We need the underside of a self-cleaning litter box, 100,000 a year. It carries everything, on damp floors.

Datum (mm): floor z = 0, centre line x = 0, front rim y = 0.

- Upper half: joins at z = 75; stadium outline 482 wide, 498 deep. Its 3.5 screw bosses end at (±222, 40/172/324/452, 102), (±80, 22, 100), (±100, 70/426, 50). Its dish, radius 250.5 about z = 262 at y = 248 and narrower towards front and rear, hangs inside. The litter globe turns in it, with its neck on two rollers that the bosses at (±80, 22) prop.
- Load cells: 34 square, 2.5 thick, lower face z = 11, at (±146, 54/428); retainers 40 × 58, 2.9 screws at y ±23.5.
- Drive column: 284 wide, from y = 467; 3.5 screws at x ±120, z 20; 20 mm lead hole at x 118, z 54.
- M8 jack: rear wall, x 185, z 52.
- Front cover: bosses end at y = 9; x ±122, z 30 and x ±204, z 62.
- Board: underside z = 30, centre (172, 134), holes ±33, ±45.

Two diagonal feet may carry all 240 N. Two hands lift 160 N at the sides.

The pan is a wide tray with loads at four points, so it wants stiffness, flatness and good screw holding. ABS, injection moulded with 2.5 mm walls, gives these.

A foot can see 120 N. Each cell therefore sits in a nest open to the floor, and five cross ribs and four long ones, 1.8 mm thick, rise to z = 20 between them. They are cut back under the dish.

The upper half's bosses end as high as z = 102. Wells rise from the underside to meet them, each with a 2.5 mm floor, so ordinary 13 mm screws reach and their heads stay hidden. Nine small ribs a side stand 3 mm above the joint and locate the upper half.

Two pockets, 32 × 110 mm and with rounded corners, give the hands a grip. Cut plainly, the outer edge of each pocket's mouth would be a sharp corner of about 57°, just where the fingers carry 80 N a hand, so a 2 mm radius runs all round both mouths. The mould opens vertically; side slides form the column's bay, the jack's hole and the holes for the front cover's screws.

The part in build123d (millimetres):

```python
"""Floor pan."""

import math
from functools import cache
from build123d import *

WALL = 2.5
DRAFT = 1
FINE = 0.6
CORNER, ROOT = WALL / 2, 0.8  # radius of inside corners between walls, and at the roots of webs and housings
PILOT = 2.8
CLEAR = 3.9
SMALL_BOSS = 6
SMALL_PILOT = 2.3
BASE_W, BASE_H, BASE_D, FLOOR_Z, REAR_EDGE = 482, 138, 498, 6, 10
BASE_R, BASE_X = BASE_H / 2, (BASE_W - BASE_H) / 2
SPLIT_Z, TOP_Z = FLOOR_Z + BASE_R, FLOOR_Z + BASE_H
SADDLE_GAP, SADDLE_FRONT, TROUGH_R, TROUGH_Y = 7, 32.5, 148, 12
SIDE_SCREWS = [(s * 222, y, 102) for s in (-1, 1) for y in (40, 172, 324, 452)]
SADDLE_SCREWS = [(s * x, y, z) for s in (-1, 1) for x, y, z in ((80, 22, 100), (100, 70, 50), (100, 426, 50))]  # the first props a roller
CROSS_RIBS, LONG_RIBS, RIB_TOP = (110, 179, 248, 317, 386), (-120, -60, 60, 120), 20
LOCATORS = range(20, 480, 57)
GRIP_X, GRIP_W, GRIP_L, GRIP_TOP = 197, 32, 110, 48
GRIP_EDGE = 2  # radius round the grips' mouths, where the fingers carry the load
JACK_AT = (185, 52)
CABLE_HOLE, CABLE_HOLE_D = (118, 54), 20  # passes a six-way JST XH plug
FORKS = {"cell 1": ((0, 42, 26), 2, 90), "cell 4 across": ((0, 450, 26), 2, 90), "cell 4": ((128, 340, 25), 2, 0), "cell 3": ((138, 340, 25), 2, 0),
         "hall": ((152, 340, 34), 3.5, 0), "motor": ((164, 340, 40), 4, 0)}  # place, diameter and heading of the lead that each holds
FEET = [(s * 146, y) for s in (-1, 1) for y in (54, 428)]
CELL = 34
CELL_T = 2.5
CELL_Z = 11
RETAINER_W = 40
RETAINER_L = 58
RETAINER_SCREW = 23.5
LEAD_SLOT = (13, 8)
FASCIA_SCREWS, LUG_Y = [(s * x, z) for s in (-1, 1) for x, z in ((122, 30), (204, 62))], 9
AXIS_Y = 248
AXIS_Z = 262
GLOBE_R = 241
HUB_FLAT = 60
SKIN = [(640, 11), (250, 24), (63, 87)]  # arcs from the waist to the end wall: radius, and the slope at which each ends
UPRIGHT_Y, UPRIGHT_R, UPRIGHT_D, UPRIGHT_FOOT = 467, 142, 49, FLOOR_Z + WALL - AXIS_Z
PAN_MOUNTS = [(s * 120, 20) for s in (-1, 1)]
MAIN_AT = (172, 134, 30)
MAIN_HOLES = [(x, y) for x in (-33, 33) for y in (-45, 45)]
UP = (0, 0, 1)
DOWN = (0, 0, -1)
BACK = (0, 1, 0)
FRONT = (0, -1, 0)
RIGHT = (1, 0, 0)
SIDES = (-1, 1)


def sin(a):
    return math.sin(math.radians(a))


def cos(a):
    return math.cos(math.radians(a))


def tan(a):
    return math.tan(math.radians(a))


def across(y):
    """Sketch plane square to Y: its x is X, its y is Z."""
    return Plane.XZ.offset(-y)


def post(at, way, d, length, draft=FINE):
    """A round boss or core pin, d across at its start, that narrows along way."""
    plane = Plane(at, z_dir=way)
    return Solid.make_cone(d / 2, d / 2 - length * tan(draft), length, plane) if draft else Solid.make_cylinder(d / 2, length, plane)


def pilot(at, way, d, depth):
    """The drafted core pin for a thread-forming screw; d is its mean diameter."""
    return post(at, way, d + depth * tan(FINE), depth)


def block(xs, ys, zs, way=UP, draft=FINE, r=0, end=0):
    """A rib, pad or pocket between the given limits that narrows along way; r rounds its corners, end the edges of its far face."""
    spans, k = (sorted(xs), sorted(ys), sorted(zs)), [abs(v) for v in way].index(1)
    origin = [sum(s) / 2 for s in spans]
    origin[k] = spans[k][way[k] < 0]
    length, w, h = (spans[(k + i) % 3][1] - spans[(k + i) % 3][0] for i in range(3))
    plane = Plane(origin, x_dir=[int(i == (k + 1) % 3) for i in range(3)], z_dir=way)
    with BuildPart() as p:
        for at, less in ((0, 0), (length, length * tan(draft))):
            with BuildSketch(plane.offset(at)):
                if 2 * r >= min(w, h):
                    SlotOverall(max(w, h) - 2 * less, min(w, h) - 2 * less, rotation=90 * (h > w))
                elif r:
                    RectangleRounded(w - 2 * less, h - 2 * less, r - less)
                else:
                    Rectangle(w - 2 * less, h - 2 * less)
        loft(ruled=True)
        if end:
            fillet(faces().sort_by(Axis(origin, way))[-1].edges(), end)
    return p.part


def box(xs, ys, zs):
    return Solid.make_box(*(abs(b - a) for a, b in (xs, ys, zs)), Plane([min(s) for s in (xs, ys, zs)]))


def prism(points, plane, length):
    """A polygon, drawn out along the plane's normal."""
    return Solid.extrude(plane * Face(Wire.make_polygon(points)), plane.z_dir * length)


MERIDIAN = Plane((0, 0, 0), x_dir=DOWN, z_dir=RIGHT)  # its x is the radius, its y is Y


def inside_corners(shape, longer=0):
    """The edges, over a given length, at which two faces meet in a sharp inside corner."""
    normals = {}
    for face in shape.faces():
        for edge in face.edges().filter_by(lambda e: e.length > longer):
            normals.setdefault(edge, []).append(face.normal_at(edge @ 0.5))
    return ShapeList(edge for edge, (one, *other) in normals.items() if other and one.get_angle(other[0]) > 35 and one.cross(other[0]).dot(edge % 0.5) < 0)


def skin_arcs():
    r, y, start = GLOBE_R, 0, 0
    for radius, end in SKIN:
        centre = (r - radius * cos(start), y - radius * sin(start))
        yield centre, radius, start, end
        r, y, start = centre[0] + radius * cos(end), centre[1] + radius * sin(end), end


def skin(slope, inset=0):
    """(radius, y) of the point where the skin has that slope."""
    (r, y), radius = next((c, radius) for c, radius, start, end in skin_arcs() if slope <= end)
    return r + (radius - inset) * cos(slope), y + (radius - inset) * sin(slope)


def end_wall(r, inset=0):
    """Distance from the waist to the shallow cone that closes each end."""
    r0, y0 = skin(SKIN[-1][1], inset)
    return y0 + (r0 - max(r, HUB_FLAT)) / tan(SKIN[-1][1])


@cache
def barrel(inset=0):
    """The globe's outer form, or a form parallel to it."""
    with BuildPart() as p:
        with BuildSketch(MERIDIAN):
            with BuildLine():
                r, y = skin(SKIN[0][1], inset)
                ThreePointArc((r, -y), skin(0, inset), (r, y))
                for s in SIDES:
                    for centre, radius, start, end in list(skin_arcs())[1:]:
                        ThreePointArc(*[(r, s * y) for r, y in (skin(a, inset) for a in (start, (start + end) / 2, end))])
                r, y = skin(SKIN[-1][1], inset)
                flat = end_wall(0, inset)
                Polyline((r, y), (HUB_FLAT, flat), (0, flat), (0, -flat), (HUB_FLAT, -flat), (r, -y))
            make_face()
        revolve(axis=Axis.Y)
    return p.part


LEAN = UPRIGHT_D * tan(DRAFT)


@cache
def base_form(up, inset):
    """The upper (1) or lower (-1) half of the base as a solid, drafted at both ends."""
    r = BASE_R - inset
    front, back = -10 * bool(inset), BASE_D - inset
    with BuildPart() as p:
        with BuildSketch(across(front)):
            with Locations((0, SPLIT_Z)):
                SlotOverall(2 * (BASE_X + r), 2 * r)
        extrude(amount=front - back - 5)
        rise = BASE_R + 1
        add(prism([(front, SPLIT_Z), (back, SPLIT_Z), (back - rise * tan(DRAFT), SPLIT_Z + up * rise), (front + rise * tan(FINE), SPLIT_Z + up * rise)], Plane.YZ.offset(-BASE_W), 2 * BASE_W), mode=Mode.INTERSECT)
        fillet([e for e in p.faces().sort_by(Axis.Y)[-1].edges() if abs((e @ 0.5).Z - SPLIT_Z) > 1], REAR_EDGE - inset)
    return p.part


def bay(grow=0, reach=UPRIGHT_D):
    """The upright's place in the rear of the base."""
    w = UPRIGHT_R - LEAN + 0.3
    return block((-w - grow, w + grow), (UPRIGHT_Y - grow, UPRIGHT_Y + reach), (AXIS_Z + UPRIGHT_FOOT + LEAN - grow, AXIS_Z), BACK, -DRAFT)


@cache
def saddle(grow):
    """The dish in which the globe turns, with the trough for its neck."""
    front, back, low = SADDLE_FRONT - grow, UPRIGHT_Y - WALL + grow, TOP_Z * tan(FINE)
    with BuildPart() as p:
        add(Pos(0, AXIS_Y, AXIS_Z) * barrel(-SADDLE_GAP - grow))
        add(prism([(front + low, 0), (back - low, 0), (back, TOP_Z + 1), (front, TOP_Z + 1)], Plane.YZ.offset(-BASE_W), 2 * BASE_W), mode=Mode.INTERSECT)
        neck = post((0, 0, AXIS_Z), BACK, 2 * (TROUGH_R + grow), SADDLE_FRONT + 10, 0)
        add(neck & prism([(TROUGH_Y - grow + low, 0), (60, 0), (60, TOP_Z + 1), (TROUGH_Y - grow, TOP_Z + 1)], Plane.YZ.offset(-BASE_W), 2 * BASE_W))
    return p.part


def pan_pockets(grow):
    """What is open to the floor: the load cells' nests and the carrying grips."""
    out = []
    for x, y in FEET:
        for w, length, top, r in ((RETAINER_W, RETAINER_L, CELL_Z, 1), (CELL, CELL, CELL_Z + CELL_T, 0.3), (CELL - 9, CELL - 9, CELL_Z + CELL_T + 4, 1)):  # r: the play all round, which the corner's radius takes up
            half, reach = w / 2 + r + grow, length / 2 + r + grow
            out.append(block((x - half, x + half), (y - reach, y + reach), (FLOOR_Z - 1, top + grow), UP, FINE, 1.5 + grow, 0 if grow else r - 0.1))
    for s in SIDES:
        out.append(block((s * GRIP_X - GRIP_W / 2 - grow, s * GRIP_X + GRIP_W / 2 + grow), (AXIS_Y - GRIP_L / 2 - grow, AXIS_Y + GRIP_L / 2 + grow), (FLOOR_Z - 1, GRIP_TOP + grow), UP, 3, 10 + grow, WALL + grow))
    return out


def pan_wells(grow):
    """The wells of the base's screws rise up to the top's bosses, most of them past the split."""
    return [post((x, y, z - WALL + grow), DOWN, 7.6 + 1.6 * grow, z - WALL + grow, -FINE) for x, y, z in SIDE_SCREWS + SADDLE_SCREWS]


def pan_rear_holes():
    holes = [pilot((x, UPRIGHT_Y, z), FRONT, PILOT, 12.5) for x, z in PAN_MOUNTS]
    return holes + [post((CABLE_HOLE[0], UPRIGHT_Y, CABLE_HOLE[1]), FRONT, CABLE_HOLE_D, 4), post((JACK_AT[0], BASE_D, JACK_AT[1]), FRONT, 8.3, 4)]


floor, edge = FLOOR_Z + WALL, BASE_W / 2 - WALL
posts = [(MAIN_AT[0] + x, MAIN_AT[1] + y, MAIN_AT[2]) for x, y in MAIN_HOLES]
clamps = [(x, y + s * RETAINER_SCREW, CELL_Z) for x, y in FEET for s in SIDES]
with BuildPart() as p:
    add(base_form(-1, 0))
    # the grips come first, while their mouths are the only holes in any face
    *nests, left_grip, right_grip = pan_pockets(0)
    add([left_grip, right_grip], mode=Mode.SUBTRACT)
    fillet([e for face in p.faces() for mouth in face.inner_wires() for e in mouth.edges()], GRIP_EDGE)
    bay_wall = block((-UPRIGHT_R - WALL - 0.3, UPRIGHT_R + WALL + 0.3), (UPRIGHT_Y - WALL - 0.7, BASE_D + 5), (FLOOR_Z, SPLIT_Z))
    add([base_form(-1, WALL) - bay_wall - pan_pockets(WALL), bay()], mode=Mode.SUBTRACT)
    fillet(inside_corners(p.part), CORNER)
    add([well & (base_form(-1, 1) + box((-edge, edge), (0, BASE_D), (SPLIT_Z, TOP_Z))) for well in pan_wells(WALL)])
    for x, z in FASCIA_SCREWS:  # lugs for the fascia
        lean = (z - FLOOR_Z) * tan(FINE)
        add(block((x - 8, x + 8), (LUG_Y - lean, LUG_Y + WALL + lean), (FLOOR_Z, z + 6)) & base_form(-1, 1))
    fillet(inside_corners(p.part), ROOT)
    # ribs, the lugs' gussets, posts for the board, ribs that locate the top, forks for the leads
    inner = [block((-BASE_X - 6, BASE_X + 6), (y - 0.9, y + 0.9), (floor - 1, RIB_TOP)) for y in CROSS_RIBS]
    inner += [block((x - 0.9, x + 0.9), (LUG_Y + 16, UPRIGHT_Y - 2), (floor - 1, RIB_TOP)) for x in LONG_RIBS]
    for x, z in FASCIA_SCREWS:
        inner.append(block((x + math.copysign(5.5, x), x + math.copysign(8.2, x)), (LUG_Y + 1, LUG_Y + 13), (FLOOR_Z, z - 6)) & base_form(-1, 1))
    inner += [post(at, DOWN, SMALL_BOSS, MAIN_AT[2], -FINE) & base_form(-1, 1) for at in posts]
    inner += [post((x, y, z + 1), UP, SMALL_BOSS + 0.2, 9) for x, y, z in clamps]
    inner += [block((x - 3.8, x + 3.8), (UPRIGHT_Y - 14.5, UPRIGHT_Y - 1), (floor - 1, z + 3.6)) for x, z in PAN_MOUNTS]
    for s in SIDES:
        for y in LOCATORS:
            inner.append(block((s * (edge - 5), s * (edge + 1.5)), (y - 0.95, y + 0.95), (SPLIT_Z - 28, SPLIT_Z)) & base_form(-1, 1))
            inner.append(block((s * (edge - 4.5), s * (edge - 0.25)), (y - 0.6, y + 0.6), (SPLIT_Z, SPLIT_Z + 3)))
    for (x, y, z), d, turn in FORKS.values():
        fork = block((-d / 2 - 2.6, d / 2 + 2.6), (-1.1, 1.1), (floor - 1, z + d + 1)) - block((-d / 2 - 0.1, d / 2 + 0.1), (-2, 2), (z - d / 2 - 0.2, z + d + 2), UP, -FINE)
        inner.append(Pos(x, y, 0) * Rot(0, 0, turn) * fork)
    add(inner)
    add(nests + pan_wells(0) + [saddle(WALL + 0.3)], mode=Mode.SUBTRACT)
    holes = [pilot(at, DOWN, SMALL_PILOT, 10 if at[0] > MAIN_AT[0] else 20) for at in posts] + [pilot(at, UP, SMALL_PILOT, 8.2) for at in clamps]
    w, length = LEAD_SLOT
    holes += [block((x - w / 2, x + w / 2), (y + 8 - length / 2, y + 8 + length / 2), (CELL_Z + CELL_T + 3, CELL_Z + CELL_T + WALL + 4), UP, 0, 1.5) for x, y in FEET]
    holes += [block((x - 1.7, x + 1.7), (UPRIGHT_Y - 12.5, UPRIGHT_Y - WALL), (FLOOR_Z, z - 3.6)) for x, z in PAN_MOUNTS]
    holes += [post(at, DOWN, CLEAR, WALL, 0) for at in SIDE_SCREWS + SADDLE_SCREWS]
    holes += [post((x, 0, z), BACK, CLEAR, LUG_Y + 5, 0) for x, z in FASCIA_SCREWS]
    add(holes + pan_rear_holes(), mode=Mode.SUBTRACT)

result = p.part
```
